- Drives the wheel that swings one leg of a walking robot. Six needed a year.
- Datum: the gear motor's mounting face, heights measured along its shaft.
- Shaft: 6 mm diameter, 20 mm long, with a 2 mm cross hole at 16.5 mm.
- Wheel: module 0.8, 60 teeth, 20° pressure angle, on an axis 32 mm from the shaft. Its teeth lie from 5 to 11 mm.
- Below: a fixed plate with its top at 3 mm.
- Beside: a 5 mm sensor, its axis 14.5 mm from the shaft's, from 11.8 mm upward.
- Torque: 1.2 N m running, 1.5 N m at the current limit, both ways, at about 30 rpm.
- Travel: the wheel turns 35° to each side of its middle place.
- Dry room, open gears.

The wheel and the centre distance settle the teeth: 2 × 32 / 0.8 − 60 = 20. At 1.5 N m the pitch radius of 8 mm gives 188 N. The wheel covers 6 mm of the face, so the root stress is about 188 / (6 × 0.8 × 0.32) = 122 MPa, which C45 carries. The wheel turns 70° in all, so the pinion turns 3 × 70 = 210° and never comes full circle. Each tooth works only as often as the wheel tooth it meets, and the wear gathers on the same dozen or so teeth of both.

The toothed part runs from 4 to 12 mm, 1 mm past the wheel on both sides, so small height errors cost no contact. The hub goes on top, 13 mm in diameter and 8 mm long. It is smaller than the 14 mm root circle, so the hob runs out freely, and it stays well clear of the sensor.

A 2 mm cross hole through the hub meets the one in the shaft. A pin there takes 1.5 / 0.006 = 250 N a side and cannot slip as a set screw can.

CAD program (CadQuery, mm):

```python
"""Swing pinion. z = 0 is the underside of its teeth, 4 mm above the gear motor's mounting face.

DECK_Z, PINION_Z and the heights worked out from them count from a level of the robot 102 mm below that face.
"""

import math
import cadquery as cq

EDGE = 0.3
CROSS_PIN = 2
DECK_Z = 97
DECK_T = 8
DECK_WEB = 3  # left over each swing gear head, which stands in a pocket, close under its pinion
SWING_MODULE = 0.8
PINION_TEETH = 20
BACKLASH = 0.08
PINION_Z, PINION_FACE, PINION_HUB, PINION_HUB_LENGTH = 106, 8, 13, 8  # teeth down, hub up
MOTOR_SHAFT = 6
FRAME_GAP = 25
GEAR_PIN_Z = 29
MOTOR_PIN_Z = GEAR_PIN_Z - FRAME_GAP / 2  # from the gear motor's mounting face; another drive of the robot has the same cross-drilled shaft, and these are its measures


def polar(r, angle):
    return r * math.cos(math.radians(angle)), r * math.sin(math.radians(angle))


def gear_face(module, teeth, pressure=20):
    """Involute teeth, the first on +x."""
    pitch = module * teeth / 2
    base, root, tip = pitch * math.cos(math.radians(pressure)), pitch - 1.25 * module, pitch + module
    involute = lambda r: math.tan(math.acos(base / r)) - math.acos(base / r)
    half = lambda r: math.degrees((math.pi * module - 2 * BACKLASH) / (4 * pitch) + involute(pitch) - involute(max(r, base)))
    step = 360 / teeth
    face = cq.Workplane("XY").moveTo(*polar(root, -half(root)))
    for i in range(teeth):
        middle = i * step
        flank = lambda r, side: polar(r, middle + side * half(r))
        face = (
            face.lineTo(*flank(base, -1))
            .threePointArc(flank(pitch, -1), flank(tip, -1))
            .threePointArc(polar(tip, middle), flank(tip, 1))
            .threePointArc(flank(pitch, 1), flank(base, 1))
            .lineTo(*flank(root, 1))
            .threePointArc(polar(root, middle + step / 2), polar(root, middle + step - half(root)))
        )
    return face.close()


DECK_TOP = DECK_Z + DECK_T
SWING_FACE_Z = DECK_TOP - DECK_WEB
PINION_PIN_Z = SWING_FACE_Z + MOTOR_PIN_Z

length = PINION_FACE + PINION_HUB_LENGTH
hub = cq.Workplane("XY", origin=(0, 0, PINION_FACE)).circle(PINION_HUB / 2).extrude(PINION_HUB_LENGTH)
bore = cq.Workplane("XY").circle(MOTOR_SHAFT / 2).extrude(length)
cross_hole = cq.Workplane("XZ", origin=(0, 0, PINION_PIN_Z - PINION_Z)).circle(CROSS_PIN / 2).extrude(PINION_HUB, both=True)

part = gear_face(SWING_MODULE, PINION_TEETH).extrude(PINION_FACE).union(hub).cut(bore)
# the hub's rim and the upper mouth of the bore, then the lower mouth
part = part.faces(">Z").edges().chamfer(EDGE)
part = part.edges(cq.selectors.BoxSelector((-4, -4, -1), (4, 4, 1), boundingbox=True)).chamfer(EDGE)

result = part.cut(cross_hole)
```
